Under each rotor of a spraying drone a pod holds the motor's controller and grips the end of the arm. This part closes the pod from below and cools the controller. Eight per drone make 16,000 a year.

The origin is on the motor's axis at the joint plane, x outward, z up.
- Upper half: 37 mm radius, running in tangents to 38 mm wide at x -46, then a neck to x -92. Pilot holes for 2.9 mm screws at (-75, ±16) and (8, ±26).
- Arm: 22 mm tube along x, ending at x -46, with a 4 mm hole in its underside at x -58.
- Controller: underside at z -10, screws of 2.2 mm at (-35, 13) and (21, -19). It passes 475 W in the hover. Its hot area, 22 x 32 mm, is centred at x -4 and has a soft pad 1.5 mm thick. Its board ends 4 mm inside the pod's outline, and has notches 12 mm wide round the pod's screws at (8, ±26).
- Rotor lift of 51 N makes the arm's end press down on this part with about 100 N.
- Rinse water must not collect.

Heat rules out plastic here, and 16,000 a year pay for a die, so it is A380, die-cast and painted. The skin is 1.6 mm thick and 18 mm deep.

A raised block comes to 1.2 mm from the controller, so the 1.5 mm pad is squeezed and touches both. Five grooves, 4 mm deep, are cast into the block from outside. They add surface in the rotor's wash and leave 2.8 mm of metal under the pad.

Along the neck the joint face stands back 0.3 mm, so the screws squeeze the arm before the halves meet. A cast 3.9 mm peg enters the arm's hole and sets the pod upright. The four screw heads sink in wells to 3 mm lands, which keeps the screws short. Two bosses carry the controller, and two drilled 2.5 mm holes drain the pod.

The model, in CadQuery:

```python
"""Seat cover, drawn upside down: turned half round about x, so that z runs down from the joint plane and y is reversed."""

import math
import cadquery as cq

UP = (0, 0, 1)
DOWN = (0, 0, -1)
CAST_DRAFT = 3
ESC_Z = -10
ESC_SCREWS = [(-35, 13), (21, -19)]
PAD_SIZE, PAD_SET, PAD_X = (22, 32, 1.5), 1.2, -4
ARM_D = 22
ARM_END = -46
POD_R = 37
POD_TAIL_W = 38
SEAT_COVER_H = 18
NECK_D, NECK_END, NECK_RIBS, NECK_SLIT, SEAT_PIN_X = 27, -92, (-84, -66), 0.3, -58
NECK_SCREWS, POD_SCREWS = [(-75, 16), (-75, -16)], [(8, 26), (8, -26)]
LOCATING_HOLE, DRAIN_D, POD_DRAINS = 4, 2.5, [(-23, 15), (18, 0)]


def tan(angle):
    return math.tan(math.radians(angle))


def rod(d, start, end, draft=0):
    """A round bar of diameter d at start, which narrows toward end by the draft."""
    start = cq.Vector(*start)
    run = cq.Vector(*end) - start
    if draft:
        return cq.Solid.makeCone(d / 2, d / 2 - run.Length * tan(draft), run.Length, start, run)
    return cq.Solid.makeCylinder(d / 2, run.Length, start, run)


def pegs(d, points, z0, z1, draft=0):
    peg = rod(d, (0, 0, z0), (0, 0, z1), draft)
    return cq.Workplane("XY").pushPoints(points).eachpoint(lambda loc: peg.moved(loc))


def block(x0, x1, y0, y1, z0, z1, draft=0, radius=0):
    """A block of the given plan at z0, which narrows toward z1 by the draft."""
    plan = cq.Sketch().rect(x1 - x0, y1 - y0)
    if radius:
        plan = plan.vertices().fillet(radius)
    solid = cq.Workplane("XY").placeSketch(plan).extrude(abs(z1 - z0), taper=draft)
    if z1 < z0:
        solid = solid.mirror("XY")
    return solid.translate(((x0 + x1) / 2, (y0 + y1) / 2, z0))


def barrel(d, x0, x1, draft):
    """The upper half of a cylinder that lies along x in the parting plane, with drafted ends."""
    lean = d * tan(draft)
    return (
        cq.Workplane("XZ")
        .polyline([(x0, 0), (x1, 0), (x1 - lean, d), (x0 + lean, d)])
        .close()
        .extrude(d, both=True)
        .intersect(cq.Workplane(obj=rod(d, (x0 - 1, 0, 0), (x1 + 1, 0, 0))))
    )


def drilling(start, along, d, depth):
    """What a drill takes away."""
    r = d / 2
    tool = (
        cq.Workplane("XZ")
        .polyline([(0, 0), (r, 0), (r, depth), (0, depth + r / tan(59))])
        .close()
        .revolve(360, (0, 0, 0), (0, 1, 0))
    )
    plane = cq.Plane(origin=start, xDir=(1, 0, 0), normal=along)
    return cq.Workplane(obj=tool.val().moved(plane.location))


def pod_plan(inset):
    """A round pod that runs out in two tangents toward the arm."""
    corner_x, corner_y = ARM_END, POD_TAIL_W / 2
    angle = math.atan2(corner_y, corner_x) - math.acos(POD_R / math.hypot(corner_x, corner_y))
    r, x = POD_R - inset, ARM_END + inset
    touch = (r * math.cos(angle), r * math.sin(angle))
    y = (r - x * math.cos(angle)) / math.sin(angle)
    return (
        cq.Sketch()
        .segment(touch, (x, y))
        .segment((x, y), (x, -y))
        .segment((x, -y), (touch[0], -touch[1]))
        .arc((touch[0], -touch[1]), (r, 0), touch)
        .assemble()
        .vertices("<X")
        .fillet(8 - inset)
    )


def pod_form(height, edge, inset):
    """A drafted extrusion with a rounded top edge."""
    return (
        cq.Workplane("XY")
        .placeSketch(pod_plan(inset))
        .extrude(height - inset, taper=CAST_DRAFT)
        .faces(">Z")
        .edges()
        .fillet(edge - inset)
    )


def pod_shell(height, edge, wall):
    shell = pod_form(height, edge, 0).union(barrel(NECK_D, NECK_END, ARM_END + 4, CAST_DRAFT))
    for x in NECK_RIBS:
        shell = shell.union(barrel(NECK_D + 3, x - 2, x + 2, CAST_DRAFT))
    return shell.cut(pod_form(height, edge, wall))


SEAT_COVER_EDGE = 6
SEAT_COVER_WALL = 1.6
SCREW_LAND = 3


def neck_slit():
    """The halves stay apart along the neck, so that its screws squeeze the arm."""
    return block(NECK_END - 5, ARM_END - 4, -POD_R, POD_R, 0, NECK_SLIT, 30)


def seat_cover_casting():
    """The seat's lower half, which is also the speed controller's heat sink."""
    floor, (long, wide, _) = SEAT_COVER_H - 1, PAD_SIZE
    casting = (
        pod_shell(SEAT_COVER_H, SEAT_COVER_EDGE, SEAT_COVER_WALL)
        .union(pegs(9, NECK_SCREWS, 0, SCREW_LAND, CAST_DRAFT))
        .union(pegs(11, POD_SCREWS, floor, 0, CAST_DRAFT))
        .union(pegs(6.5, [(x, -y) for x, y in ESC_SCREWS], floor, -ESC_Z, CAST_DRAFT))
        .union(block(PAD_X - long / 2 - 1, PAD_X + long / 2 + 1, -wide / 2 - 1, wide / 2 + 1, floor, PAD_SET - ESC_Z, 5, 2))
        # pod bore
        .cut(barrel(ARM_D, NECK_END - 5, ARM_END + 0.6, CAST_DRAFT))
        .cut(cq.Workplane(obj=rod(ARM_D - 4, (ARM_END - 1, 0, 0), (ARM_END + 6, 0, 0))))
    )
    # cooling grooves
    for y in (-12, -6, 0, 6, 12):
        casting = casting.cut(block(PAD_X - 9.5, PAD_X + 9.5, y - 1.8, y + 1.8, SEAT_COVER_H + 0.5, SEAT_COVER_H - 4, 5, 1.2))
    return (
        casting
        # screw wells
        .cut(pegs(6.2, NECK_SCREWS + POD_SCREWS, SCREW_LAND, SEAT_COVER_H + 1, -CAST_DRAFT))
        .cut(neck_slit())
        .union(pegs(LOCATING_HOLE - 0.1, [(SEAT_PIN_X, 0)], ARM_D / 2 + 0.5, ARM_D / 2 - 1.5, CAST_DRAFT))
    )


SEAT_COVER_HOLES = ([drilling((x, y, 0), UP, 3.2, SCREW_LAND + 1) for x, y in NECK_SCREWS + POD_SCREWS]
                    + [drilling((x, -y, -ESC_Z), UP, 1.75, 5.6) for x, y in ESC_SCREWS]
                    + [drilling((x, y, SEAT_COVER_H), DOWN, DRAIN_D, SEAT_COVER_WALL + 1) for x, y in POD_DRAINS])

part = seat_cover_casting()
for hole in SEAT_COVER_HOLES:
    part = part.cut(hole)

result = part
```
